A hand lever with a cam draws the plunger that locks a lifter's tilt, and this guide carries both on a swinging link. The datum is the outer face of the link, 12 mm thick with a 24 mm hole; a cheek plate slides past 19 mm below it. The plunger is 15.92 mm in diameter with a 10 mm stem, its spring is 15 mm outside and 24 mm long above the datum, and it draws up to 13 mm. The lever is 20 mm wide, pivots on the stem 38 mm above the datum, and its cam needs a floor 10 mm below that pivot and must keep its direction. Expect 6.0 kN sideways at the cheek and about 430 N from the cam, outdoors, in 150 units a year.

The cam presses the guide toward the link, so a 34 mm flange on the outer face takes its 430 N directly. A press fit can then do the rest: the seat is 24.05 mm for the link's 24 mm hole, and needs no thread in a plate that is only 12 mm thick. Below the seat a 23.8 mm pilot starts the pressing straight. It ends 18 mm under the datum, 1 mm short of the sliding cheek, and supports the plunger to within 1.5 mm of it, as the bore's mouth has a 0.5 mm chamfer.

The guide is turned from C45, with seat and bore cut in one holding. The 16 mm bore holds plunger and spring under a 4 mm roof. The top of that roof, 28 mm up, is the cam's floor. It is the bottom of a milled slot, 20.4 mm wide, whose lugs rise 6 mm on both sides of the 20 mm lever and stop it from twisting.

The model, in CadQuery:

```python
"""Tilt guide. The cam runs on the floor of its slot, whose lugs keep the lever pointing at the operator."""

import cadquery as cq

BREAK = 0.5  # chamfer on turned edges
LEAD = 1  # lead-in on bores and shaft ends
PLATE_T = 12  # thickness of the link
PRESS = 0.05
LOCK_D = 16
LOCK_NOSE = 18
LOCK_ROOM = 24
LOCK_H = 28
LOCK_STEM_HOLE = 10.2
GUIDE_D, GUIDE_SEAT, GUIDE_LUGS = 34, 24, 6
LEVER_T = 20
LEVER_PLAY = 0.4


def turned(*points):
    """A round piece from half its section, as (diameter, height)."""
    return (
        cq.Workplane("XZ")
        .polyline([(d / 2, z) for d, z in points])
        .close()
        .revolve(360, (0, 0, 0), (0, 1, 0))
    )


def plunger_bore(top):
    return turned((0, -LOCK_NOSE), (LOCK_D + 2 * BREAK, -LOCK_NOSE), (LOCK_D, BREAK - LOCK_NOSE), (LOCK_D, LOCK_ROOM), (LOCK_STEM_HOLE, LOCK_ROOM), (LOCK_STEM_HOLE, top), (0, top))


def tilt_guide_blank():
    seat, pilot, top = GUIDE_SEAT + PRESS, GUIDE_SEAT - 0.2, LOCK_H + GUIDE_LUGS
    guide = turned((0, -LOCK_NOSE), (pilot - 2 * LEAD, -LOCK_NOSE), (pilot, LEAD - LOCK_NOSE), (pilot, -PLATE_T - LEAD), (seat, -PLATE_T), (seat, 0), (GUIDE_D, 0),
                   (GUIDE_D, top - LEAD), (GUIDE_D - 2 * LEAD, top), (0, top))
    return guide.cut(plunger_bore(top))


slot = (
    cq.Workplane("XY", origin=(0, 0, LOCK_H))
    .rect(2 * GUIDE_D, LEVER_T + LEVER_PLAY)
    .extrude(GUIDE_LUGS)
)

result = tilt_guide_blank().cut(slot)
```
